This is the fixed body of a hollow rotary table, 800 a year. Measure heights from its fixture-side face, and x from the table's axis. A 78 mm bearing sleeve seats at 13 mm, with six M4 screws on a 71 mm circle and a 62 mm passage. A 126 x 4 mm lip seal lies at the face; behind it a 116.7 mm gear with a 92 mm bore turns between 6 and 14 mm, and inside that the table's ring, 87 mm in the bore, reaches to 9.5 mm. At x = 63.5 a 60 mm square input block rests at 23.5 mm, with a 39.95 x 8.5 mm foot and four M5 screws on 49 x 32 mm. It must be adjustable by 0.3 mm along x, and its 14 mm pinion reaches down to 5.5 mm. The machine's plate lies at 24 mm, with four M8 on a 110 mm square and 5 mm dowels at (-45, 60) and (45, -60). M2.5 sensor screws go in the wall at x = -65, 19 mm apart at 9.4 mm, and in the face at x = 76, 14 mm apart. Thrust is 2,450 N and pinion force 700 N; grease stays in.

Precise seats in a light body, at 800 a year, call for milling from 6061-T6 plate, then black anodising. The plate is 130 mm square with a 60 mm wide extension under the input block.

The mounting corners are 14 mm thick, and scallops in the boss give the M8 bolts room. Four corner pads stand 0.5 mm proud and are cut bright, so only they touch the machine. The gear cavity is 118 mm across and 15 mm deep, which leaves an 8.5 mm roof to carry the block.

The block's seat is 40 mm wide and 40.3 mm long. An M4 set screw through the end wall pushes the foot along it. A 17 mm pocket clears the pinion.

O-ring grooves round the sleeve's register and the block's seat keep the grease in, and thread lock seals the set screw. Notches 4.5 mm deep sink the 4 mm heads of the sleeve screws below the block's face.

The part in FreeCAD (millimetres):

```python
"""Housing."""

import math
import FreeCAD as App
import Part
from FreeCAD import Vector

EDGE = 0.3  # broken edges
LEAD_IN = 0.5  # mouths of seats, ends of spigots
DRILL_POINT = 140
PITCH = {2.5: 0.45, 3: 0.5, 4: 0.7, 5: 0.8, 8: 1.25}
TAP_DRILL = {2.5: 2.05, 3: 2.5, 4: 3.3, 5: 4.2, 8: 6.8}
CLEARANCE = {3: 3.4, 4: 4.5, 5: 5.5}
CENTRES = 63.5
SEAL_W = 4
GROOVE_W = 2.1
GROOVE_DEPTH = 1.15
DOWEL_D = 5
SLEEVE_D, SLEEVE_H, SLEEVE_Z = 78, 24.5, 3.5
SLEEVE_CIRCLE = 71
SLEEVE_SCREWS = 6
SLEEVE_M = 4
HOUSING_Z, HOUSING_H = 15, 24
PLATE, PLATE_R = 130, 10
BOSS_D, BOSS_H, SCALLOP_R = 141, 10, 8.5
NOSE_R, NOSE_BLEND, NECK_R = 19.5, 10, 4.5
PAD, PAD_R, PAD_H = 30, 5, 0.5
BACK = HOUSING_H - PAD_H  # the face between the pads
MOUNT_SQUARE, MOUNT_D = 110, 9
MOUNT_DOWELS = [(-45, 60), (45, -60)]
HOUSING_BORE = 62.5
SEAL_D = 126
CAVITY_D, CAVITY_DEPTH = 118, 15
SLEEVE_SEAT = SLEEVE_Z + SLEEVE_H - HOUSING_Z
HUB_D, HUB_DEPTH = 91, 10.5  # the block's two inner screws end blind in it
RIM_D, RIM_DEPTH, RIM_GROOVE_AT = 85, 6, 7.5  # the rim centres the sleeve and holds its O-ring
NOTCH_W, NOTCH_DEPTH, NOTCH_R = 7.6, 4.5, 1.5
SEAT_D, SEAT_DEPTH, MESH_TRAVEL = 40, 9, 0.3  # the block slides this far along the line of centres to set the backlash
ADJUSTER_M = 4
ADJUSTER_Z = 19
POCKET_D, POCKET_ROOF = 17, 5  # round the pinion
ORING_D = 42  # round the seat
SENSOR_M, SENSOR_THREAD = 2.5, 4
NOSE_SENSOR_X, NOSE_SENSOR_SPAN = 76, 14  # for the bracket of a proximity switch, which senses the table's home position
SIDE_SENSOR_Z = 9.4
SIDE_SENSOR_SPAN = 19
BLOCK = 60
BLOCK_R = 4
BLOCK_SPAN = (49, 32)
BLOCK_M = 5
BLOCK_THREAD = 8.7
UP = Vector(0, 0, 1)
DOWN = Vector(0, 0, -1)


def polar(radius, angle):
    return radius * math.cos(math.radians(angle)), radius * math.sin(math.radians(angle))


def on_circle(diameter, count, start=0):
    return [polar(diameter / 2, start + k * 360 / count) for k in range(count)]


def corners(x_span, y_span, x=0):
    return [(x + i * x_span / 2, j * y_span / 2) for i, j in ((1, 1), (-1, 1), (-1, -1), (1, -1))]


def drilled_depth(size, thread):
    """The tap drill goes two and a half pitches deeper than the thread."""
    return round(thread + 2.5 * PITCH[size], 1)


def hole(point, diameter, depth, mouth=0, direction=DOWN):
    """Tools for a hole that starts at the point and runs in the direction."""
    tools = [Part.makeCylinder(diameter / 2, depth, point, direction)]
    if mouth:
        tools.append(Part.makeCone(diameter / 2 + mouth, diameter / 2, mouth, point, direction))
    return tools


def blind_hole(point, diameter, depth, mouth=0, direction=DOWN):
    """It ends in the drill's point."""
    tip = diameter / 2 / math.tan(math.radians(DRILL_POINT / 2))
    return hole(point, diameter, depth, mouth, direction) + [
        Part.makeCone(diameter / 2, 0, tip, point + direction * depth, direction)]


def tapped_hole(point, size, thread, mouth=EDGE, direction=DOWN):
    return hole(point, size, thread, mouth, direction) + blind_hole(
        point, TAP_DRILL[size], drilled_depth(size, thread), direction=direction)


def line(start, end):
    return Part.LineSegment(start, end).toShape()


def arc(start, middle, end):
    return Part.Arc(start, middle, end).toShape()


def short_arc(start, centre, end):
    """The arc of less than half a turn round the centre."""
    towards = (start - centre) + (end - centre)
    towards.normalize()
    return arc(start, centre + towards * (start - centre).Length, end)


def prism(edges, z, height):
    solid = Part.Face(Part.Wire(edges)).extrude(Vector(0, 0, height))
    solid.translate(Vector(0, 0, z))
    return solid


def upright_edges(shape):
    return [e for e in shape.Edges if e.BoundBox.XLength + e.BoundBox.YLength < 1e-3]


def rounded_square(x, y, side, radius, z, height):
    """A square block round (x, y) with rounded upright edges."""
    box = Part.makeBox(side, side, height, Vector(x - side / 2, y - side / 2, z))
    return box.makeFillet(radius, upright_edges(box))


def slab(z, height):
    """A slab wider than the housing."""
    return Part.makeBox(2 * PLATE, 2 * PLATE, height, Vector(-PLATE, -PLATE, z))


MOUNT_HOLES = corners(MOUNT_SQUARE, MOUNT_SQUARE)
SLEEVE_HOLES = on_circle(SLEEVE_CIRCLE, SLEEVE_SCREWS)
BLOCK_TAPS = corners(*BLOCK_SPAN, CENTRES)
NOSE_TAPS = [Vector(NOSE_SENSOR_X, side * NOSE_SENSOR_SPAN / 2, 0) for side in (1, -1)]
SIDE_TAPS = [Vector(-PLATE / 2, side * SIDE_SENSOR_SPAN / 2, SIDE_SENSOR_Z) for side in (1, -1)]
ADJUSTER_TAP = Vector(CENTRES + BLOCK / 2, 0, ADJUSTER_Z)


def make_plate():
    plate = rounded_square(0, 0, PLATE, PLATE_R, 0, HOUSING_H)
    plate = plate.fuse(rounded_square(CENTRES, 0, BLOCK, BLOCK_R, 0, HOUSING_H)).removeSplitter()
    neck = [e for e in upright_edges(plate)
            if abs(e.CenterOfMass.x - PLATE / 2) < 1e-3 and abs(abs(e.CenterOfMass.y) - BLOCK / 2) < 1e-3]
    return plate.makeFillet(NECK_R, neck)


def make_boss():
    """The boss with its nose, before the plate's sides cut it."""
    radius = BOSS_D / 2
    nose = Vector(CENTRES, 0, 0)
    x = ((radius + NOSE_BLEND) ** 2 - (NOSE_R + NOSE_BLEND) ** 2 + CENTRES ** 2) / (2 * CENTRES)
    y = math.sqrt((radius + NOSE_BLEND) ** 2 - x ** 2)
    upper, lower = Vector(x, y, 0), Vector(x, -y, 0)
    on_boss = [c * (radius / (radius + NOSE_BLEND)) for c in (upper, lower)]
    on_nose = [nose + (c - nose) * (NOSE_R / (NOSE_R + NOSE_BLEND)) for c in (upper, lower)]
    boss = prism([
        arc(on_boss[0], Vector(-radius, 0, 0), on_boss[1]),
        short_arc(on_boss[1], lower, on_nose[1]),
        arc(on_nose[1], Vector(CENTRES + NOSE_R, 0, 0), on_nose[0]),
        short_arc(on_nose[0], upper, on_boss[0]),
    ], 0, BOSS_H)
    return boss.cut([Part.makeCylinder(SCALLOP_R, BOSS_H, Vector(x, y, 0)) for x, y in MOUNT_HOLES])


def bore_outline():
    """The bore, with a notch for the head of each sleeve screw."""
    radius, half, end = HOUSING_BORE / 2, NOTCH_W / 2, SLEEVE_CIRCLE / 2
    step = 360 / SLEEVE_SCREWS
    y = half + NOTCH_R
    x = math.sqrt((radius + NOTCH_R) ** 2 - y ** 2)
    lower, upper = Vector(x, -y, 0), Vector(x, y, 0)
    first = lower * (radius / (radius + NOTCH_R))
    last = upper * (radius / (radius + NOTCH_R))
    following = App.Rotation(UP, step).multVec(first)
    edges = [
        short_arc(first, lower, Vector(x, -half, 0)),
        line(Vector(x, -half, 0), Vector(end, -half, 0)),
        arc(Vector(end, -half, 0), Vector(end + half, 0, 0), Vector(end, half, 0)),
        line(Vector(end, half, 0), Vector(x, half, 0)),
        short_arc(Vector(x, half, 0), upper, last),
        short_arc(last, Vector(0, 0, 0), following),
    ]
    return [e.rotated(Vector(0, 0, 0), UP, k * step) for k in range(SLEEVE_SCREWS) for e in edges]


pads = [rounded_square(x, y, 2 * PAD, PAD_R, BACK, PAD_H) for x, y in corners(PLATE, PLATE)]
housing = make_plate()
housing = housing.cut(slab(BACK, PAD_H).cut(pads))
housing = housing.cut(slab(0, BOSS_H).cut(make_boss()))

# seal seat, gear cavity, and the hub whose register centres the sleeve
groove_r = SLEEVE_D / 2 + GROOVE_DEPTH
section = [
    (0, 0), (SEAL_D / 2 + LEAD_IN, 0), (SEAL_D / 2, LEAD_IN), (SEAL_D / 2, SEAL_W),
    (CAVITY_D / 2, SEAL_W), (CAVITY_D / 2, CAVITY_DEPTH), (HUB_D / 2, CAVITY_DEPTH),
    (HUB_D / 2, HUB_DEPTH), (RIM_D / 2, HUB_DEPTH), (RIM_D / 2, RIM_DEPTH),
    (SLEEVE_D / 2 + LEAD_IN, RIM_DEPTH), (SLEEVE_D / 2, RIM_DEPTH + LEAD_IN),
    (SLEEVE_D / 2, RIM_GROOVE_AT), (groove_r, RIM_GROOVE_AT),
    (groove_r, RIM_GROOVE_AT + GROOVE_W), (SLEEVE_D / 2, RIM_GROOVE_AT + GROOVE_W),
    (SLEEVE_D / 2, SLEEVE_SEAT), (HOUSING_BORE / 2, SLEEVE_SEAT), (HOUSING_BORE / 2, BACK), (0, BACK), (0, 0),
]
profile = Part.Face(Part.makePolygon([Vector(r, 0, z) for r, z in section]))
housing = housing.cut(profile.revolve(Vector(0, 0, 0), UP, 360))

# sleeve screws
housing = housing.cut(prism(bore_outline(), BACK - NOTCH_DEPTH, NOTCH_DEPTH))
tools = []
for x, y in SLEEVE_HOLES:
    tools += hole(Vector(x, y, BACK), CLEARANCE[SLEEVE_M], BACK - SLEEVE_SEAT)
housing = housing.cut(tools).removeSplitter()

# seat of the bearing block, O-ring groove and pinion pocket
seat_r = SEAT_D / 2
near, far = CENTRES - MESH_TRAVEL / 2, CENTRES + MESH_TRAVEL / 2
seat = prism([
    arc(Vector(far, -seat_r, 0), Vector(far + seat_r, 0, 0), Vector(far, seat_r, 0)),
    line(Vector(far, seat_r, 0), Vector(near, seat_r, 0)),
    arc(Vector(near, seat_r, 0), Vector(near - seat_r, 0, 0), Vector(near, -seat_r, 0)),
    line(Vector(near, -seat_r, 0), Vector(far, -seat_r, 0)),
], BACK - SEAT_DEPTH, SEAT_DEPTH)
housing = housing.cut(seat)
mouth = [e for e in housing.Edges
         if abs(e.BoundBox.ZMin - BACK) < 1e-3 and abs(e.BoundBox.ZMax - BACK) < 1e-3
         and math.hypot(e.CenterOfMass.x - CENTRES, e.CenterOfMass.y) < ORING_D / 2]
housing = housing.makeChamfer(EDGE, mouth)
groove_base = Vector(CENTRES, 0, BACK - GROOVE_DEPTH)
groove = Part.makeCylinder(ORING_D / 2 + GROOVE_W, GROOVE_DEPTH, groove_base)
housing = housing.cut(groove.cut(Part.makeCylinder(ORING_D / 2, GROOVE_DEPTH, groove_base)))
housing = housing.cut(hole(Vector(CENTRES, 0, BACK), POCKET_D, BACK - POCKET_ROOF))
tools = []
for x, y in BLOCK_TAPS:
    tools += tapped_hole(Vector(x, y, BACK), BLOCK_M, BLOCK_THREAD)
tools += hole(ADJUSTER_TAP, ADJUSTER_M, BLOCK / 2, EDGE, Vector(-1, 0, 0))
housing = housing.cut(tools)

# mounting holes for M8 bolts, dowel holes 5 H7, sensor holes
tools = []
for x, y in MOUNT_HOLES:
    tools += hole(Vector(x, y, HOUSING_H), MOUNT_D, HOUSING_H - BOSS_H, EDGE)
for x, y in MOUNT_DOWELS:
    tools += hole(Vector(x, y, HOUSING_H), DOWEL_D, HOUSING_H - BOSS_H, EDGE)
for point in NOSE_TAPS:
    tools += tapped_hole(point, SENSOR_M, SENSOR_THREAD, mouth=0, direction=UP)
for point in SIDE_TAPS:
    tools += tapped_hole(point, SENSOR_M, SENSOR_THREAD, mouth=0, direction=Vector(1, 0, 0))
housing = housing.cut(tools)

result = housing.removeSplitter()
Part.show(result)
```
